Side plate of a robot's track unit, on the side away from the hull; 60 a year.

Datum midway between the low axles, x rearwards, y up. Spigots of 10 mm with M6 threads arrive from wheel axles at (0, 120), (−130, −32.5), (0, −32.5), (130, −32.5), and from cross-members at (−180, −3), (−28.6, 34.7), (194.8, 36.2), (70.4, 93.6), (122.1, 42.2). The front axle, also 10 mm, slides ±6 mm about (−260, 0); its cam bears on an M5 screw at (−236.7, 0). At (260, 0) a 42 mm bearing stands 2 mm into the plate, its housing held by four M4 on a 72 mm circle, at 45° to x. Cover standoffs, M3: (−200, −16), (0, −8), (200, −16), (0, 85).

The cover leaves 58 mm round the axles' triangle. A 100 N side knock puts about 350 N along the plate; the belt pulls 340 N. Wet grit.

Most of the load lies in the plane of the plate, so a flat 6061 sheet with triangular windows suits it. The knock also bends it sideways between the front axle and the first cross-member: half of 100 N at 80 mm is 4 N m. The sheet keeps a tongue 40 mm wide there, which less its 10 mm hole bears this at 32 MPa, far below the 275 MPa or so at which 6061-T6 yields. It is laser cut from 5 mm, with the fits finished on a mill, and anodised against the wet.

The outline runs 44 mm round the axles' triangle, inside the cover. Rim and chords are 7 mm wide: 350 N on 7 × 5 mm is 10 MPa. The lighter struts are 5 mm, and they run from node to node, so the bars are pulled and pushed rather than bent. Window corners have a 4 mm radius.

Each spigot hole has a pad 21 mm across, wide enough for the M6 bolt's flange. The front axle gets a slot of 22.2 × 10.2 mm for its ±6 mm. The bearing's own 42 mm ring centres the housing in the plate. Round it the sheet stays solid, because the belt's pull enters there.

The model, in CadQuery:

```python
"""Outer frame."""

import math
import cadquery as cq

WHEEL_Y = 260  # low wheels, ahead of and behind the top wheel
WHEEL_RISE = 120
WHEEL_R = 64.5
BELT_T = 7
BELT_R = WHEEL_R + BELT_T
CLEAT_H = 5
WHEEL_Z = BELT_R + CLEAT_H
SLOPE = math.degrees(math.atan2(WHEEL_RISE, WHEEL_Y))
ROAD_R = 32
IDLERS = [(-WHEEL_Y, 0), (0, WHEEL_RISE)]
ROAD_WHEELS = [(y, ROAD_R - WHEEL_R) for y in (-130, 0, 130)]
AXLES = IDLERS + ROAD_WHEELS
TRUSS_START, TRUSS_SLOPE, TRUSS_BAY = (-180, -3), 14, 78  # from behind the front idler to the hull's bolts
SPIGOT_D = 10
DRIVE_BEARING = (20, 42, 12)
HOUSING_BOLT_R = 36
FRAME_T = 5
FRAME_R = 44
FRAME_RIM = 7
FRAME_BOSS = 10.5
TENSION_TRAVEL = 12
CAM_R = 19
CAM_PIN_Y = CAM_R + 4.3 - WHEEL_Y  # the cam bears on the head of an M5 screw
COVER_SCREWS = [(-200, -16), (0, -8), (200, -16), (0, 85)]
HULL_TAIL = (WHEEL_Y, 87)  # centre of the hull's tail: behind the datum, and above the ground
BRACE_S, BRACE_N, STAY_INSET = (70, 207), (-29, 21), 17  # the pod's bolts: a pair across under each brace, and a pair along under the stay
STAY_S = (BRACE_S[0] + STAY_INSET, BRACE_S[1] - STAY_INSET)
CLEAR = {2: 2.4, 2.5: 2.9, 3: 3.4, 4: 4.5, 5: 5.5, 6: 6.6, 8: 9}


def sin(degrees):
    return math.sin(math.radians(degrees))


def cos(degrees):
    return math.cos(math.radians(degrees))


def cut_bars(sketch, bars, width):
    """Cut round-ended bars, each from point to point, out of a sketch."""
    for (ax, ay), (bx, by) in bars:
        angle = math.degrees(math.atan2(by - ay, bx - ax))
        middle = cq.Location(cq.Vector((ax + bx) / 2, (ay + by) / 2, 0), cq.Vector(0, 0, 1), angle)
        sketch.push([middle]).slot(math.hypot(bx - ax, by - ay), width, mode="s")


def windows_in(sketch, radius):
    """The outlines of the roomier faces of a sketch, with their corners rounded."""
    gaps = [face for face in sketch.reset().faces().vals() if face.Area() > 0.8 * radius * face.outerWire().Length()]
    shrunk = [wire for gap in gaps for wire in gap.outerWire().offset2D(-radius)]
    return [wire for inner in shrunk for wire in inner.offset2D(radius)]


def track_outline(radius):
    """The rounded triangle that lies at this radius round the three wheels."""
    return cq.Workplane("XY").polyline([(-WHEEL_Y, 0), (WHEEL_Y, 0), (0, WHEEL_RISE)]).close().offset2D(radius)


def pod_point(s, n):
    """The plate's point that lies s forward up the hull's slope from the centre of its tail, and n square to that slope."""
    return HULL_TAIL[0] - s * cos(SLOPE) + n * sin(SLOPE), HULL_TAIL[1] - WHEEL_Z + s * sin(SLOPE) + n * cos(SLOPE)


def hull_point(y, z):
    """The same s and n, for a point y behind the datum and z above the ground."""
    y, z = y - HULL_TAIL[0], z - HULL_TAIL[1]
    return z * sin(SLOPE) - y * cos(SLOPE), z * cos(SLOPE) + y * sin(SLOPE)


TRESTLE_HEADS = [pod_point(s, sum(BRACE_N) / 2) for s in BRACE_S] + [pod_point(sum(STAY_S) / 2, BRACE_N[0])]
TRUSS_POINTS = [(TRUSS_START[0] + k * TRUSS_BAY * cos(TRUSS_SLOPE), TRUSS_START[1] + k * TRUSS_BAY * sin(TRUSS_SLOPE)) for k in range(4)]
TRUSS_NODES = (0, 2)  # those that lie on the outer frame
FRAME_NODES = [TRUSS_POINTS[k] for k in TRUSS_NODES] + TRESTLE_HEADS
FRAME_SEATS = AXLES[1:] + FRAME_NODES
TRACTION_AT = hull_point(WHEEL_Y, WHEEL_Z)


def frame_windows():
    """What is cut out between rim, chords, struts and bosses. They make triangles from node to node."""
    (front, high), (first, middle, last), rear, (start, second, _, end) = IDLERS, ROAD_WHEELS, (WHEEL_Y, 0), TRUSS_POINTS
    rear_head, front_head, stay_head = TRESTLE_HEADS
    edge, tongue = FRAME_R - FRAME_RIM / 2, 2 * CAM_R + 2
    ridge, rim_n = (-WHEEL_Y / 2 - edge * sin(SLOPE), WHEEL_RISE / 2 + edge * cos(SLOPE)), edge + TRACTION_AT[1]
    chords = [(start, end), (start, first), (middle, end)]
    chords += [(end, stay_head), (stay_head, rear_head), (end, pod_point(BRACE_S[1], rim_n))]
    struts = [(start, ridge), (first, second), (second, ridge), (second, high), (middle, (0, WHEEL_RISE + edge)), (end, last), (rear, last)]
    struts += [(stay_head, last), (stay_head, front_head), (front_head, high), (last, pod_point(BRACE_S[0], rim_n))]

    gaps = cq.Sketch().face(track_outline(FRAME_R - FRAME_RIM).val())
    cut_bars(gaps, chords, FRAME_RIM)
    cut_bars(gaps, struts, FRAME_T)
    cut_bars(gaps, [(front, start)], tongue)
    cut_bars(gaps, [(rear_head, rear)], tongue - 8)
    gaps.push([rear]).circle(FRAME_R, mode="s")
    gaps.push([front]).rect(2 * FRAME_RIM, 2 * FRAME_R, mode="s")
    gaps.push(FRAME_SEATS).circle(FRAME_BOSS, mode="s")
    gaps.push(COVER_SCREWS).circle(6, mode="s")
    return windows_in(gaps.clean(), 4)


windows = cq.Workplane("XY").newObject(frame_windows()).toPending().extrude(FRAME_T)

result = (
    track_outline(FRAME_R)
    .extrude(FRAME_T)
    .cut(windows)
    .pushPoints(FRAME_SEATS)
    .circle(SPIGOT_D / 2)
    .cutBlind(FRAME_T)
    .pushPoints([(-WHEEL_Y, 0)])
    .slot2D(SPIGOT_D + 0.2 + TENSION_TRAVEL, SPIGOT_D + 0.2)
    .cutBlind(FRAME_T)
    .pushPoints([(CAM_PIN_Y, 0)])
    .circle(5 / 2)
    .cutBlind(FRAME_T)
    .pushPoints(COVER_SCREWS)
    .circle(3 / 2)
    .cutBlind(FRAME_T)
    .pushPoints([(WHEEL_Y, 0)])
    .circle(DRIVE_BEARING[1] / 2)
    .cutBlind(FRAME_T)
    .pushPoints([(WHEEL_Y + HOUSING_BOLT_R * cos(a), HOUSING_BOLT_R * sin(a)) for a in (45, 135, 225, 315)])
    .circle(CLEAR[4] / 2)
    .cutBlind(FRAME_T)
)
```
